Two limit switches tell whether a breaker truck is in test or service position. Please hang them under its chassis plate; we build 500 trucks a year.

Datum: truck middle, panel front, floor. The plate's underside is at z 875.2. The switches are 14 thick and centred on x −42, with their plungers down at y 160 and y 360, over a rod whose lobe presses them. Each is held by two M5 screws along x, at z 859: y 168 and 193 for one, 327 and 352 for the other. The screws come from the rod's side, and the other side is hard to reach. The chassis has M5 clearance holes at x −69, y 170 and 350, for screws from above. Keep between x −49 and −85, and above z 842.

One angle for both switches fixes the 200 mm between their plungers in the laser-cut holes, where two brackets would each need setting. It is 210 long, from 3.04 mm S235 with a single bend, zinc plated.

The upright leg is the seat at x −49 and hangs 28 mm down, to the switches' undersides. The 30 mm foot turns away from the rod and lies flat under the chassis.

No nut can be held behind either leg once the bracket is up, so all six holes are tapped M5 in the sheet. At 3.04 mm that is nearly four turns, enough for light switches. The switches are screwed on at the bench, and the bracket then goes up as a unit with two screws from above.

The model, in FreeCAD:

```python
"""Switch bracket."""

import math
import FreeCAD as App
import Part
from FreeCAD import Vector


def grid(us, vs):
    return [(u, v) for u in us for v in vs]


def both(half, middle=0):
    return (middle - half, middle + half)


PLATE = 3.04
PLATE_5 = 4.76
RACK_TRAVEL = 200
CHASSIS_Z = (815, 880)
CHASSIS_UNDER = CHASSIS_Z[1] - PLATE_5
SWITCH_T = 14
SWITCH_SCREWS = grid((8, 33), [-12])
SWITCH_TIP = 8
CAM_ROD_X = -42
CAM_ROD_Z = (822, 838)
LOBE_Y = 360
POSITION_SWITCHES = {"test": (LOBE_Y, -1), "service": (LOBE_Y - RACK_TRAVEL, 1)}  # y of the plunger, way of the body
POSITION_SWITCH_Z, SWITCH_SEAT_X = CAM_ROD_Z[1] + 1 + SWITCH_TIP, CAM_ROD_X - SWITCH_T / 2
POSITION_SWITCH_SCREWS = [(y + way * u, POSITION_SWITCH_Z - v) for y, way in POSITION_SWITCHES.values() for u, v in SWITCH_SCREWS]
CHASSIS_HOLE = (-28, LOBE_Y - RACK_TRAVEL / 2)
SWITCH_BRACKET_SCREWS = grid([SWITCH_SEAT_X - 20], both(90, CHASSIS_HOLE[1]))


def pierce(axis, spots, d):
    """Holes through the sheet that has a face at the level of these spots."""
    length = 2 * (PLATE + 1)
    return [Part.makeCylinder(d / 2, length, spot - axis * (length / 2), axis) for spot in spots]


top = CHASSIS_UNDER
start, end = both(105, CHASSIS_HOLE[1])

# The bend has an inside radius of one thickness
inside, outside = PLATE, 2 * PLATE
bend_x, bend_z = SWITCH_SEAT_X - outside, top - outside


def on_bend(radius, angle):
    a = math.radians(angle)
    return Vector(bend_x + radius * math.cos(a), start, bend_z + radius * math.sin(a))


foot_outer = Vector(SWITCH_SEAT_X, start, POSITION_SWITCH_Z)
foot_inner = Vector(SWITCH_SEAT_X - PLATE, start, POSITION_SWITCH_Z)
tip_outer = Vector(SWITCH_SEAT_X - 30, start, top)
tip_inner = Vector(SWITCH_SEAT_X - 30, start, top - PLATE)

profile = Part.Wire([
    Part.LineSegment(foot_outer, on_bend(outside, 0)).toShape(),
    Part.Arc(on_bend(outside, 0), on_bend(outside, 45), on_bend(outside, 90)).toShape(),
    Part.LineSegment(on_bend(outside, 90), tip_outer).toShape(),
    Part.LineSegment(tip_outer, tip_inner).toShape(),
    Part.LineSegment(tip_inner, on_bend(inside, 90)).toShape(),
    Part.Arc(on_bend(inside, 90), on_bend(inside, 45), on_bend(inside, 0)).toShape(),
    Part.LineSegment(on_bend(inside, 0), foot_inner).toShape(),
    Part.LineSegment(foot_inner, foot_outer).toShape(),
])
part = Part.Face(profile).extrude(Vector(0, end - start, 0))

holes = pierce(Vector(1, 0, 0), [Vector(SWITCH_SEAT_X, y, z) for y, z in POSITION_SWITCH_SCREWS], 5)
holes += pierce(Vector(0, 0, 1), [Vector(x, y, top) for x, y in SWITCH_BRACKET_SCREWS], 5)

result = part.cut(holes)
Part.show(result)
```
